A surveying telescope turns between two bearings 97 mm apart in an aluminium fork, and the bearing on one side must be free to shift along its axis as temperatures change. Design the housing that carries it. Zero is the bearing's outer face, inward negative. The fork has a 44 mm bore in a face at -6 mm, with three M3 threads on a 52.6 mm circle. The housing holds a bearing of 32 mm outside diameter and 7 mm width, a wave washer behind it (2.2 mm high when free, 40 N when pressed to 1 mm), and a 22 × 28 × 4 mm shaft seal inside that. Further in, the telescope's 40 mm flange turns with its face at -13 mm. A flat retaining plate with three M2 screws on a 38.4 mm circle closes it. Fork and telescope may differ by 20 K. 3,000 are needed each year.

The first question is how much float is needed: 97 mm of aluminium at 20 K grows by 0.045 mm. I give 0.4 mm, which also takes up machining errors. The 32 mm bore has its floor at -8 mm, for washer and bearing, and its rim at +0.4 mm, where the retaining plate sits. The washer keeps the bearing pushed outward, so there is no rattle.

The housing is turned from aluminium bar, then drilled and tapped in a jig. A 43.98 mm spigot, 6.4 mm long, centres it in the fork, and a 60 mm flange, 3 mm thick, takes the three screws. The seal presses into a 28 mm bore at the inner end. That end is at -12.4 mm, 0.6 mm from the telescope's flange, and 0.2 mm remains if the whole float is used. Outside the bearing the collar is 45 mm across, which leaves a 6.5 mm wall with the M2 threads in its middle.

CAD program (CadQuery, mm):

```python
"""Floating carrier."""

import cadquery as cq

PITCH = 0.4
LEAD_IN = 0.3

BEARING_D = 32
BEARING_W = 7
LIP_D = 28
CARRIER_END = -12.4
RETAINER_SCREWS = (19.2, 90, 360, 3)  # radius, first angle, sweep, count
CARRIER_SCREWS = (26.3, 30, 360, 3)
FLOAT = 0.4  # the way that the floating bearing has under its retainer

floor = -BEARING_W - 1
lip_r, bearing_r = LIP_D / 2, BEARING_D / 2
body_r, flange_r, neck_r = 43.98 / 2, 60 / 2, 45 / 2

# Half the section as (radius, z), with a lead-in on every square outside corner
section = [
    (body_r - LEAD_IN, CARRIER_END),
    (body_r, CARRIER_END + LEAD_IN),
    (body_r, -6),
    (flange_r - LEAD_IN, -6),
    (flange_r, -6 + LEAD_IN),
    (flange_r, -3 - LEAD_IN),
    (flange_r - LEAD_IN, -3),
    (neck_r, -3),
    (neck_r, FLOAT - LEAD_IN),
    (neck_r - LEAD_IN, FLOAT),
    (bearing_r + LEAD_IN, FLOAT),
    (bearing_r, FLOAT - LEAD_IN),
    (bearing_r, floor),
    (lip_r + LEAD_IN, floor),
    (lip_r, floor - LEAD_IN),
    (lip_r, CARRIER_END + LEAD_IN),
    (lip_r + LEAD_IN, CARRIER_END),
]
carrier = cq.Workplane("XZ").polyline(section).close().revolve(360, (0, 0), (0, 1))

# Screw holes through the flange
carrier_holes = (
    cq.Workplane("XY", origin=(0, 0, -3))
    .polarArray(*CARRIER_SCREWS)
    .circle(3.4 / 2)
    .extrude(-4)
)

# M2 taps for the retainer, each with its drilled core and drill point
tap_d, tap_depth = 2, 4.6
core = tap_d - PITCH
deep = tap_depth + 2 * PITCH
tap = (
    cq.Workplane("XZ")
    .polyline([
        (0, 0),
        (tap_d / 2, 0),
        (tap_d / 2, -tap_depth),
        (core / 2, -tap_depth),
        (core / 2, -deep),
        (0, -deep - 0.3 * core),
    ])
    .close()
    .revolve(360, (0, 0), (0, 1))
    .val()
)
floating_taps = (
    cq.Workplane("XY", origin=(0, 0, FLOAT))
    .polarArray(*RETAINER_SCREWS)
    .eachpoint(lambda loc: tap.moved(loc), True)
)

result = carrier.cut(carrier_holes)
for cutter in floating_taps.vals():
    result = result.cut(cq.Workplane(obj=cutter))
```
